Please design the cap that closes the upper end of a fan motor's bearing tube. It holds down the wave washer that preloads both bearings, and it stops the shaft if a knock lifts it.

The datum is the tube's top face, on the shaft's axis. The tube is 26 mm in bore and 33 mm outside. Four bosses with M4 threads end level with this face, evenly spaced on a 48 mm circle. The bearing's outer ring lies 2.9 mm below the face and carries the washer, 25.6 mm outside and 18.8 mm inside. The 10 mm shaft ends 0.3 mm below the face.

The washer pushes up with 73 N, and with about 110 N when the shaft has lifted 0.3 mm.

An earth terminal and a cable stand beside the cap, so keep within 61 mm diameter. Cap and screw heads have 5.5 mm of height. The surrounding air carries oil mist, exposed metal must be earthed through the bosses, and the cap comes off for bearing changes. Yearly need: 20,000.

Washer, shaft stop and tube all need a face at the same height, so a flat disc serves all three. I blank it from 1.5 mm DC01 sheet and pierce its holes in the same stroke. Zinc plating protects it and still conducts, so the cap is earthed through its screws and bosses.

The centre stays closed. It has to meet the shaft after 0.3 mm of lift, and it shields the bearing from oil mist.

Four 4.5 mm holes on the 48 mm circle clear the M4 screws. With 59 mm diameter, 1.5 mm of metal remains outside the 8 mm screw heads, and the cap keeps clear of the earth terminal and the cable.

At 110 N, each half of the disc carries 55 N with a lever of 9.9 mm between washer and screws. Across the full width that gives 55 × 9.9 / (59 × 1.5² / 6) = 25 MPa, far below yield. A harder knock is to be tested.

The part in FreeCAD (millimetres):

```python
"""Bearing cap. The tube's top face, the brief's datum, lies at z = 99."""

import FreeCAD as App
import Part
from FreeCAD import Vector
import math

TUBE_TOP = 99
SCREW_HOLE = 4.5
CAP_D, CAP_T, CAP_CIRCLE, CAP_SCREWS = 59, 1.5, 48, 4

cap = Part.makeCylinder(CAP_D / 2, CAP_T, Vector(0, 0, TUBE_TOP))

holes = []
for i in range(CAP_SCREWS):
    angle = 2 * math.pi * i / CAP_SCREWS
    place = Vector(CAP_CIRCLE / 2 * math.cos(angle), CAP_CIRCLE / 2 * math.sin(angle), TUBE_TOP - 1)
    holes.append(Part.makeCylinder(SCREW_HOLE / 2, CAP_T + 2, place))
cap = cap.cut(holes)

result = cap
Part.show(result)
```
